- Joins two levelling linkages at the elbow of a small robot arm. It keeps its direction in space while the arms swing about it.
- Datum: elbow axis; z outward from the arm's middle plane; angles from rearward level, upward.
- Elbow: ball bearing 10 x 15 x 4, inner side at z = 10.5.
- Two link pivots, 45 mm from the elbow at 30° (rear) and 130° (front). Each has an 8 mm pin entering 3 mm from outside, held by an M3 screw along its axis.
- Behind the front pivot a threaded sleeve, its end at z = 10.5, takes the screw. Behind the rear one the forearm's tail swings, so nothing can stand there.
- Forearm side at z = 9.5. The upper arm's fork, from z = 15 outward, sweeps over the plate to 28 mm from the elbow. Front link inside at z = 19.5, rear link at z = 21.
- Load: about 20 N a pivot at rest; allow 60 N.
- 1,500 a year.

Any error in the 45 mm spacing upsets the levelling, so the bearing seat and both pin seats are machined in one piece of 6061. Milling does that without special tooling.

The neighbours set the thickness in steps. Near the elbow the plate is 4 mm thick, as wide as its bearing, and ends at z = 14.5, 0.5 mm inside the fork. This thin field runs out to a radius of 31.5 mm; with its 3 mm corner blend it is flat to 28.5, just past the fork's sweep. Beyond it a band 8 mm thick ties the two pivots together and stops 1 mm short of the front link.

The rear pivot has a boss up to z = 20.5, 0.5 mm from the rear link. It leaves 7 mm for an M3 thread below the pin seat, since no nut or sleeve fits behind. The front pivot has a plain 3.4 mm hole through to its sleeve.

CAD program (build123d, mm):

```python
"""Left elbow plate."""

import functools
import math
from build123d import *

CRANK = 45
REAR_ANGLE, FRONT_ANGLE = 30, 130  # directions of the levelling pivots from the main pivots
EYE = 10  # radius of the links' ends
LEAD = 0.3  # lead-in chamfer
BLEND = 3.3  # inside corners of milled outlines
CLEAR = {2: 2.2, 2.5: 2.7, 3: 3.4, 4: 4.5, 5: 5.5}
MAIN_BEARING = (35, 47, 7)
FOLLOWER_BEARING, COUNTER_BEARING = (12, 24, 6), (8, 22, 7)  # 6901 and 608
PIVOT_BEARING = (5, 10, 4)
ROD_BEARING = (5, 11, 4)
ELBOW_BEARING, PLATE_BEARING = (8, 14, 4), (10, 15, 4)  # MR148 and 6700
MAIN_BORE, FOLLOWER_BORE, COUNTER_BORE, ANCHOR_BORE, ROD_BORE, ELBOW_BORE, PLATE_BORE = (  # N7 seats
    round(size[1] - 0.01, 2) for size in (MAIN_BEARING, FOLLOWER_BEARING, COUNTER_BEARING, PIVOT_BEARING, ROD_BEARING, ELBOW_BEARING, PLATE_BEARING))
PLATE_Z, PLATE_STEP, PLATE_EDGE, PLATE_BLEND = (10.5, 14.5, 18.5, 20.5), 31.5, 5.2, 3.048  # inside, thin field, band, boss
PIN_D = 8
PIN_SEAT = 3


def polar(radius, angle, about=(0, 0)):
    return about[0] + radius * math.cos(math.radians(angle)), about[1] + radius * math.sin(math.radians(angle))


def corner(before, point, after):
    """Where a corner begins, its middle if it is round, and where it ends."""
    at, size = Vector(*point[:2]), point[2] if len(point) > 2 else 0
    back, on = (Vector(*before[:2]) - at).normalized(), (Vector(*after[:2]) - at).normalized()
    if size <= 0:
        return at - back * size, None, at - on * size
    half = math.acos(back.dot(on)) / 2
    return at + back * (size / math.tan(half)), at + (back + on).normalized() * (size / math.sin(half) - size), at + on * (size / math.tan(half))


def outline(points, plane=Plane.XY, eyes=(), blend=0):
    """A sketch through (x, y) or (x, y, corner radius; a chamfer if negative), with round eyes (x, y, radius) blended on."""
    corners = [corner(points[k - 1], point, points[(k + 1) % len(points)]) for k, point in enumerate(points)]
    with BuildSketch(plane) as sketch:
        with BuildLine():
            for (start, middle, end), (following, _, _) in zip(corners, corners[1:] + corners[:1]):
                if middle is not None:
                    ThreePointArc(start, middle, end)
                elif (end - start).length > 1e-6:
                    Line(start, end)
                if (following - end).length > 1e-6:
                    Line(end, following)
        make_face()
        for x, y, radius in eyes:
            with Locations((x, y)):
                Circle(radius)
        if blend:
            face = sketch.faces()[0]
            inside = lambda v: sum(face.is_inside(Vector(*polar(0.05, a, (v.X, v.Y)))) for a in range(1, 360, 10))
            fillet([v for v in sketch.vertices() if inside(v) > 19], blend)
    return sketch.sketch


def section(points):
    """The half section (radius, height) of a turned piece."""
    return outline(points, Plane.XZ)


def on(points, z=0, frame=Location()):
    return [frame * Pos(x, y, z) for x, y in points]


def cut(tool, places):
    with Locations(*places):
        add(tool, mode=Mode.SUBTRACT)


@functools.cache
def hole_of(*points):
    with BuildPart() as tool:
        revolve(section([(0, 0), *points]), Axis.Z)
    return tool.part


def drilled(d, depth):
    return hole_of((d / 2, 0), (d / 2, -depth), (0, -depth))


def seat(d, depth, point=False):
    """A reamed or bored hole with its lead-in."""
    return hole_of((d / 2 + LEAD, 0), (d / 2, -LEAD), (d / 2, -depth), (0, -depth - 0.3 * d * point))


REAR_PIVOT, FRONT_PIVOT = polar(CRANK, REAR_ANGLE), polar(CRANK, FRONT_ANGLE)

inside, field, band, boss = PLATE_Z
rim = CRANK + EYE
with BuildPart() as plate:
    with BuildSketch(Plane.XY.offset(inside)) as fan:
        with BuildLine():
            arc = CenterArc((0, 0), rim, REAR_ANGLE, FRONT_ANGLE - REAR_ANGLE)
            front, rear = polar(PLATE_EDGE, FRONT_ANGLE + 90), polar(PLATE_EDGE, REAR_ANGLE - 90)
            Polyline(arc @ 1, polar(CRANK, FRONT_ANGLE, front), front, rear, polar(CRANK, REAR_ANGLE, rear), arc @ 0)
        make_face()
        with Locations((0, 0), FRONT_PIVOT, REAR_PIVOT):
            Circle(EYE)
        fillet([v for v in fan.vertices() if math.hypot(v.X, v.Y) < CRANK], BLEND)
    extrude(amount=band - inside)
    cut(hole_of((PLATE_STEP, 0), (PLATE_STEP, field - band, PLATE_BLEND), (0, field - band)), on([(0, 0)], band))
    with Locations(*on([REAR_PIVOT], boss)):
        add(drilled(2 * EYE - 2, boss - band))
    cut(seat(PLATE_BORE, field - inside), on([(0, 0)], field))
    cut(seat(PIN_D, PIN_SEAT), on([FRONT_PIVOT], band) + on([REAR_PIVOT], boss))
    cut(drilled(CLEAR[3], band - inside), on([FRONT_PIVOT], band))
    cut(drilled(3, boss - inside), on([REAR_PIVOT], boss))

result = plate.part
```
